Small motor, big propeller: this pinion sits on the motor's spindle and drives the rotor wheel of a toy quadcopter. There are four in each craft, so 800,000 a year.

The wheel is acetal, 67 teeth, module 0.3, 20° pressure angle, profile shift −0.3, and its axis is 11.7 mm from the spindle. Heights are from the ground. The wheel's teeth lie between z 7.9 and 9.9 and float 0.2 mm up or down. The spindle is 1.0 mm, plain, and points down from the motor's face at z 11.6 to its end at z 7.6. A cover's floor lies at z 7.0.

At full throttle the pinion carries 0.9 mN m at about 43,000 rpm, with a trace of grease. It must not slip on the spindle, and assembly must not split it.

The centre distance fixes the count: 2 × 11.7/0.3 − 67 = 11 teeth. So few would be badly undercut, so I shift the profile by +0.3, which the wheel's −0.3 balances. With a full addendum the tips would then run out to 0.06 mm. I shorten it to 0.78 of the module, which leaves 0.16 mm.

The tooth force is 0.9/1.65 = 0.55 N. Over a 2 mm face that is about 5 MPa at the root, easy for plastic. I choose PA6 because it runs better against acetal than acetal against itself.

The pinion is 3.3 mm long, from the spindle's end to 0.7 mm below the motor, so the floating wheel stays in full mesh.

Three crush ribs in the bore measure 0.92 mm across on the 1.0 mm spindle. They do most of the gripping; the bore between them is 0.98 mm, so the 0.8 mm ring under the teeth is hardly stretched. A chamfer leads the spindle in. It is injection moulded, with a pin gate on its end.

CAD program (build123d, mm):

```python
"""Pinion."""

from functools import cache
from math import acos, cos, degrees, pi, radians, sin, tan
from build123d import *

TIGHT, SNUG = 0.08, 0.04  # on the diameter: press fits on a knurl or on crush ribs, and plain push fits
MODULE = 0.3
PINION_TEETH = 11
SHIFT = 0.3
BACKLASH = 0.1
SPINDLE_D = 1
GEAR_Z = 7.9
PINION_W = 3.3


def slope(angle):
    return tan(radians(angle))


def polar(radius, angle):
    return radius * cos(radians(angle)), radius * sin(radians(angle))


def lead_in(x, y, z, d, way, size=0.3):
    """The chamfer in the mouth of a bore that runs up (1) or down (-1) from z."""
    return Solid.make_cone(d / 2 + size, d / 2 - 0.1, size + 0.1, Plane((x, y, z), z_dir=(0, 0, way)))


def teeth(count, shift, addendum=1):
    """A wheel with involute teeth of 20 degrees, the first along x."""
    pitch, involute = MODULE * count / 2, lambda a: tan(a) - a
    base, root, tip = pitch * cos(radians(20)), pitch - MODULE * (1.5 - shift), pitch + MODULE * (addendum + shift)
    thick = MODULE * (pi / 2 + 2 * shift * slope(20)) - BACKLASH / 2
    half = lambda r: degrees(thick / 2 / pitch + involute(radians(20)) - involute(acos(min(base / r, 1))))
    radii = (root, (max(root, base) + tip) / 2 - 0.05, tip)
    edges = []
    for k in range(count):
        up, down, after = ([polar(r, 360 * n / count + side * half(r)) for r in radii] for n, side in ((k, -1), (k, 1), (k + 1, -1)))
        edges += [Edge.make_three_point_arc(*up), Edge.make_line(up[2], down[2]), Edge.make_three_point_arc(*down[::-1]), Edge.make_line(down[0], after[0])]
    return Face(Wire(edges))


GEAR_LOW = GEAR_Z - 0.3


@cache
def make_pinion():
    with BuildPart() as pinion:
        with BuildSketch(Plane.XY.offset(GEAR_LOW)):
            add(teeth(PINION_TEETH, SHIFT, 0.78))
        extrude(amount=PINION_W)
        with BuildSketch(Plane.XY.offset(GEAR_LOW)):  # a bore with three crush ribs
            Circle((SPINDLE_D - SNUG / 2) / 2)
            with PolarLocations((SPINDLE_D - TIGHT) / 2 + 0.25, 3, 60):
                Circle(0.25, mode=Mode.SUBTRACT)
        extrude(amount=PINION_W, mode=Mode.SUBTRACT)
        add(lead_in(0, 0, GEAR_LOW + PINION_W, SPINDLE_D, -1, 0.15), mode=Mode.SUBTRACT)
    return pinion.part


result = make_pinion()
```
